A small toy wheel must spin freely on a plastic panel and never come off in a child's hands. Taking the outer face of the wheel's hub as zero, the hub is 1.0 mm thick with a 3.15 mm bore. The panel's boss begins at 1.15 mm, has a 2.05 mm hole, and ends at 2.90 mm in the floor of a well 3.4 mm across. Behind the well the end of a hinge link swings past, and comes within 0.5 mm of that floor. In front of the hub there is 0.75 mm before the toy's middle plane, where a second, identical wheel begins its own space. The axle shows in the middle of the wheel. Production takes 400,000 of these a year, and a finger may push the wheel with 15 N.

A rivet with a shoulder lets the joint be set hard while the wheel stays loose. The shoulder is 3.0 across and 1.2 long and seats on the boss; the hub is 1.0 thick, so the wheel keeps 0.2 of end play however firmly the tail is rolled. A plain rivet would clamp the wheel.

The tail is 2.0 across with a 1.4 bore in its end, so a light tool can roll it over without splitting the plastic. Set, it forms a collar 3.0 across and 0.35 high inside the 3.4 well.

The head doubles as the hub cap. At 4.2 across it covers the 3.15 bore, and at 0.55 high it stays 0.15 short of the middle plane. Its rim is rounded by 0.3.

At 400,000 a year I head it cold from soft C10C wire, which also rolls over well; turning would cut most of the wire away. It is blackened after tumbling.

The model, in OpenSCAD:

```openscad
// Wheel pin. A shoulder rivet as set; it runs toward +Z from the underside of its head, which is the hub cap.
//
// Z = 0 is that underside, 0.05 in front of the hub's outer face.
// HUB_Z, AXLE_BOSS_Z, CLINCH_Z and WHEEL_PIN_Z are measured from the toy's middle plane, 0.75 in front of the hub's outer face.

$fn = 96;

SEAT = 0.05;
LEAD_IN = 0.3;
HUB_Z = 0.75;
AXLE_BOSS_Z = 1.9;
WHEEL_PIN_D = 2;
JOURNAL_D = 3;
CLINCH_D = 3;
CLINCH_H = 0.35;
CLINCH_Z = 3.65;
TAIL_BORE_D = 1.4;
WHEEL_PIN_Z = HUB_Z - SEAT;
HUB_CAP_D = 4.2;
HUB_CAP_H = 0.55;
RELIEF = 0.3;

shoulder = AXLE_BOSS_Z - WHEEL_PIN_Z;
clinch = CLINCH_Z - WHEEL_PIN_Z;
tail = clinch + CLINCH_H;

// Quarter circle about (x, y), counterclockwise from angle start
function quarter(x, y, r, start) =
    let (steps = $fn / 4)
    [for (i = [0 : steps]) let (a = start + 90 * i / steps) [x + r * cos(a), y + r * sin(a)]];

module section() {
    polygon(concat(
        [[0, -HUB_CAP_H]],
        quarter(HUB_CAP_D / 2 - LEAD_IN, -HUB_CAP_H + LEAD_IN, LEAD_IN, -90),
        [
            [HUB_CAP_D / 2, 0],
            [JOURNAL_D / 2, 0],
            [JOURNAL_D / 2, shoulder],
            [WHEEL_PIN_D / 2, shoulder],
            [WHEEL_PIN_D / 2, clinch],
            [CLINCH_D / 2, clinch]
        ],
        quarter(CLINCH_D / 2 - LEAD_IN, tail - LEAD_IN, LEAD_IN, 0),
        quarter(TAIL_BORE_D / 2 + LEAD_IN, tail - LEAD_IN, LEAD_IN, 90),
        [
            [TAIL_BORE_D / 2, clinch - RELIEF],
            [0, clinch - RELIEF]
        ]
    ));
}

rotate_extrude() section();
```
